- Carries the mains inlet and two hose couplings of a bench-top chiller, behind an opening in the housing (y 13 to 70, z 38 to 143).
- Datum: x inward from the panel's outer face, y from the unit's rear, z from the bench.
- Inlet: body 26 x 72 at (28.5, 92), M3 screws 43.5 above and below.
- Couplings: 17.5 mm threads at y 56.5, z 59 and 86.
- Base: top z 5.5; M3 from below at x 11.5 and 34.5, y 19. M4 earth stud at x 47.5, y 22.
- Air duct: M3 standoffs end at y 74.7, x 14.5, z 40 and 134; screws come from the rear.
- A hood keeps water off the inlet as far as x 60. Below z 126 it has no rear wall, and this part must close it near y 11.
- A housing ledge reaches 2 mm inside the datum face where y exceeds 70.5, below z 60.
- Users push plugs in along x. Exposed metal must be earthed.
- 3,000 a year.

Plugs push this panel inward, and it must be earthed because users can touch it. It is 1.5 mm 5052 aluminium, laser cut, folded and painted black.

A flat plate would bend under the plugs. Here a leg runs 56.5 mm inward along the rear, edge-on to the push, and takes it down to a foot on the base. The same leg closes most of the hood's open rear. A shorter front leg meets the duct's standoffs. Two 7 mm holes in the rear leg let the driver reach those screws. The lower hole stays open into the hood, as do a slit of 2 to 4 mm between the leg's inner edge and the hood's wall, and a gap beside the foot, from x 0 to 5.5 below z 34. The hole is 12 mm below the inlet's body and the slit 18 mm inward of its terminals, but the part as drawn still misses the need to close the hood's rear. The leg's inner edge must slant from x 57 at its top to x 60 at the foot, which leaves the hood just under 1 mm to slide past. The foot must start at x 3.5, just past the corner's bend, and foil tape must cover the lower hole once its screw is in.

The foot has a 5 mm hole over the earth stud, so the panel is earthed without a wire of its own. The paint must be masked there. Two 4.2 mm holes in the foot take clinch nuts for the base's screws, and two more hold the inlet.

The couplings get 18 mm holes and the inlet a 26.6 x 72.6 mm cut-out, 0.3 mm clear all round. The lower front corner is cut back by 3.5 mm to clear the housing's ledge.

The model, in FreeCAD:

```python
"""Port panel. Its rear leg takes the push of the plugs down to the base, and its foot lies on the earth stud.

Here x is measured from the unit's middle, and the panel's outer face stands at x = -77.5; y is from the unit's rear and z from the bench.
"""

import FreeCAD as App
import Part
from FreeCAD import Vector

X = Vector(1, 0, 0)
Y = Vector(0, 1, 0)
Z = Vector(0, 0, 1)
BASE_Z = 4
CORE = Vector(-20, 148, 161)
SINK_L = 122
SHEET = 1.5
CLINCH_D = 4.2
DECK = BASE_Z + SHEET
DUCT_PLAY = 0.3  # between the air duct and the heat sinks inside it, on each side
DUCT_HALF = SINK_L / 2 + DUCT_PLAY + SHEET
REAR_LEG = CORE.y - DUCT_HALF
EARTH = Vector(-30, 22, DECK + SHEET)
PANEL_X, PANEL_TOP, PANEL_STANDOFF, PANEL_SCREWS = -77.5, 145, 12, [(-63, 40), (-63, 134)]
PANEL_Y = REAR_LEG + SHEET - PANEL_STANDOFF
PANEL_REAR, PANEL_REACH, PANEL_FEET = 10, -21, [(-66, 19), (-43, 19)]
INLET_Y = 28.5
INLET_Z = 92
INLET_EARS = 43.5
COUPLING_Y = 56.5
SUPPLY_Z = 59
RETURN_Z = 86


def block(x0, x1, y0, y1, z0, z1):
    return Part.makeBox(x1 - x0, y1 - y0, z1 - z0, Vector(x0, y0, z0))


def profile(corners):
    """A face with right-angled corners, each given as its point and its radius."""
    bends = []
    for i, (p, r) in enumerate(corners):
        before = (corners[i - 1][0] - p).normalize()
        after = (corners[(i + 1) % len(corners)][0] - p).normalize()
        bends.append((p + before * r, p + after * r, p, r))
    edges = []
    for i, (start, end, p, r) in enumerate(bends):
        if r:
            centre = start + end - p
            middle = centre + (p - centre).normalize() * r
            edges.append(Part.Arc(start, middle, end).toShape())
        edges.append(Part.LineSegment(end, bends[(i + 1) % len(bends)][0]).toShape())
    return Part.Face(Part.Wire(edges))


def through(at, way, d):
    return Part.makeCylinder(d / 2, 4 * SHEET, Vector(at) - way * (2 * SHEET), way)


# Sheet with an inside bend radius of one thickness
wrap = profile([
    (Vector(PANEL_REACH, PANEL_REAR, 34), 0),
    (Vector(PANEL_X, PANEL_REAR, 34), 2 * SHEET),
    (Vector(PANEL_X, PANEL_Y, 34), 2 * SHEET),
    (Vector(-54, PANEL_Y, 34), 0),
    (Vector(-54, PANEL_Y - SHEET, 34), 0),
    (Vector(PANEL_X + SHEET, PANEL_Y - SHEET, 34), SHEET),
    (Vector(PANEL_X + SHEET, PANEL_REAR + SHEET, 34), SHEET),
    (Vector(PANEL_REACH, PANEL_REAR + SHEET, 34), 0),
]).extrude(Z * (PANEL_TOP - 34))

foot_x = PANEL_X + 5.5
foot = profile([
    (Vector(foot_x, PANEL_REAR, 36), 0),
    (Vector(foot_x, PANEL_REAR, DECK), 2 * SHEET),
    (Vector(foot_x, 29, DECK), 0),
    (Vector(foot_x, 29, DECK + SHEET), 0),
    (Vector(foot_x, PANEL_REAR + SHEET, DECK + SHEET), SHEET),
    (Vector(foot_x, PANEL_REAR + SHEET, 36), 0),
]).extrude(X * (PANEL_REACH - foot_x))

panel = wrap.fuse(foot).removeSplitter()

cuts = [through((u, v, DECK), Z, CLINCH_D) for u, v in PANEL_FEET]
cuts.append(through(EARTH, Z, 5))
cuts += [through((u, PANEL_REAR, v), Y, 7) for u, v in PANEL_SCREWS]  # for the driver

inlet = profile([
    (Vector(PANEL_X, INLET_Y + u * 26.6 / 2, INLET_Z + v * 72.6 / 2), 1)
    for u, v in [(-1, -1), (1, -1), (1, 1), (-1, 1)]
])
cuts.append(inlet.extrude(X * SHEET))
cuts += [through((PANEL_X, INLET_Y, INLET_Z + v), X, CLINCH_D) for v in (-INLET_EARS, INLET_EARS)]
cuts += [through((PANEL_X, COUPLING_Y, v), X, 18) for v in (SUPPLY_Z, RETURN_Z)]

cuts += [through((u, PANEL_Y, v), Y, 4) for u, v in PANEL_SCREWS]
cuts.append(block(PANEL_X, PANEL_X + 3.5, PANEL_Y - 4.5, PANEL_Y, 30, 66))  # clears the housing's ledge

result = panel.cut(cuts).removeSplitter()
Part.show(result)
```
